A 6203 ball bearing sits flush in the face of an aluminium flange and has to be kept there. That face and the shaft's axis are the datum.

The bearing is 40 mm across, and only its outer ring, beyond 33 mm diameter, may be touched. Three M4 tapped holes lie on a radius of 27 mm, at 90, 210 and 330 degrees. An earth lug's washer comes to within 35 mm of the axis.

The shaft is already fitted, with its rotor (47 mm across) 27 mm in front of the face and a 22 mm circlip against the bearing, so nothing can be threaded over its end. Motor windings later come to 11 mm from the face, screw heads included. A thermal protector on them, 16 mm wide and 7 mm high, comes to 7 mm; its middle lies 14 mm from the axis towards 0 degrees and 31 mm towards 90 degrees. The shaft pushes the bearing outward with 0.9 kN, 1.65 kN at worst. 600 needed per year.

The rotor blocks the way along the shaft, so the retainer has to come in from the side. It is a horseshoe: 66 mm outside, 33 mm bore, with a mouth 24 mm wide that passes the 22 mm circlip. The bore stays off everything but the outer ring and laps it by 3.5 mm.

A flat shape with three 4.5 mm holes is a laser job in S235, tumbled and zinc plated. The 33 mm outer radius leaves 2 mm to the earth lug's washer.

At 1.65 kN each screw takes 550 N, about 8.7 mm from where the bearing presses. A strip 25 mm wide and 3 mm thick then sees about 130 MPa, within the steel's 235. With 3 mm of plate there is also height left for screw heads under the windings. On spring washers they reach 7.5 mm, too high to go under the protector, but the nearest one passes 2.5 mm beside it.

The part in build123d (millimetres):

```python
"""Bearing retainer."""

from math import cos, radians, sin
from build123d import *

RETAINER_D, RETAINER_BORE, RETAINER_T, RETAINER_MOUTH = 66, 33, 3, 24
RETAINER_R, RETAINER_ANGLES = 27, (90, 210, 330)


def polar(r, angle):
    return r * cos(radians(angle)), r * sin(radians(angle))


RETAINER_POINTS = [polar(RETAINER_R, a) for a in RETAINER_ANGLES]


def retainer_outline():
    """A horseshoe, so that it slides in between bearing and rotor."""
    with BuildSketch() as outline:
        Circle(RETAINER_D / 2)
        Circle(RETAINER_BORE / 2, mode=Mode.SUBTRACT)
        Rectangle(RETAINER_MOUTH, RETAINER_D, align=(Align.CENTER, Align.MAX), mode=Mode.SUBTRACT)
        fillet([v for v in outline.vertices() if v.Y < -1], 1.5)
        with Locations(*RETAINER_POINTS):
            Circle(4.5 / 2, mode=Mode.SUBTRACT)
    return outline.sketch


with BuildPart() as retainer:
    extrude(retainer_outline(), RETAINER_T)

result = retainer.part
```
